Every motor leaves us with its shaft end oiled and its key fitted, and both have to arrive without rust, dents or a lost key. The customer pulls the cover off by hand and throws it away, so it should cost next to nothing and be seen at once by anyone about to start the motor.

The shaft end is 11 mm across and 23 mm long, measured from a 17 mm shoulder, with a 0.5 mm chamfer at the tip. The key is 4 mm wide, runs from 2.5 to 20.5 mm, and its top is 7 mm from the axis. Nothing limits the room outside. The cover must stay on through transport in any position, without tape, and must not scratch the ground surface. 20,000 a year.

A soft sleeve that stretches over the shaft needs no fastening. I mould it in LDPE, which can't mark ground steel and isn't harmed by the oil, and colour it bright yellow.

The draft that the core needs anyway makes the grip. Inside, the sleeve is 11.1 mm at its mouth, so it starts easily, and half a degree of taper brings it to 10.7 mm at the shaft's tip, 0.3 mm under size.

A hump along one side makes room for the key. It is 4.1 mm wide at the mouth and about 3.7 mm at the key's far end, so it pinches the key lightly and keeps it in place.

Walls are 0.95 mm. The cap is 27.5 mm long and leaves 3.5 mm of air beyond the tip, so a knock on its end meets plastic first. Thirty-nine fine ribs along the outside give oily fingers a hold.

CAD program (CadQuery, mm):

```python
"""Shipping cap."""

import math
import cadquery as cq

SLEEVE_D = 13
SLEEVE_LENGTH = 27.5
SLEEVE_WALL = 0.95                  # its bore narrows to 0.3 under the shaft's tip
SLEEVE_DRAFT = 0.5
HUMP = (6, 8.3, 24)                 # over the key: width, top, length
SLEEVE_RIBS = 48


def tan(degrees):
    return math.tan(math.radians(degrees))


def sleeve(wall):
    """The shipping cap's outside, or with a wall the room in it."""
    width, top, length = HUMP
    radius, end = SLEEVE_D / 2 - wall, SLEEVE_LENGTH - wall
    section = (
        cq.Sketch()
        .push([(0, (top - wall) / 2)])
        .rect(width - 2 * wall, top - wall)
        .reset()
        .vertices(">Y")
        .fillet(1.5 - wall)
    )
    hump = (
        cq.Workplane("XY")
        .placeSketch(section)
        .extrude(length - wall, taper=SLEEVE_DRAFT)
        .faces(">Z")
        .edges("not <Y")
        .fillet(1.2 - wall)
    )
    body = (
        cq.Workplane("XZ")
        .polyline([(0, 0), (radius, 0), (radius - end * tan(SLEEVE_DRAFT), end), (0, end)])
        .close()
        .revolve(360, (0, 0, 0), (0, 1, 0))
        .faces(">Z")
        .edges()
        .fillet(2.6 - wall)
    )
    return body.union(hump)


def ribbed_sleeve():
    rib = cq.Solid.makeCone(0.36, 0.3, SLEEVE_LENGTH - 2.5).moved(
        cq.Location((0, 0, -0.5), (0, -SLEEVE_DRAFT, 0))
    )
    ribs = (
        cq.Workplane("XY")
        .polarArray(
            SLEEVE_D / 2 - 0.25,
            90 + 5 * 360 / SLEEVE_RIBS,
            360 / SLEEVE_RIBS,
            SLEEVE_RIBS - 9,
            fill=False,
        )
        .eachpoint(lambda loc: rib.moved(loc))
    )
    below = cq.Workplane("XY").rect(3 * SLEEVE_D, 3 * SLEEVE_D).extrude(-2)
    return sleeve(0).union(ribs).cut(below)


cap = ribbed_sleeve().cut(sleeve(SLEEVE_WALL))

result = cap
```
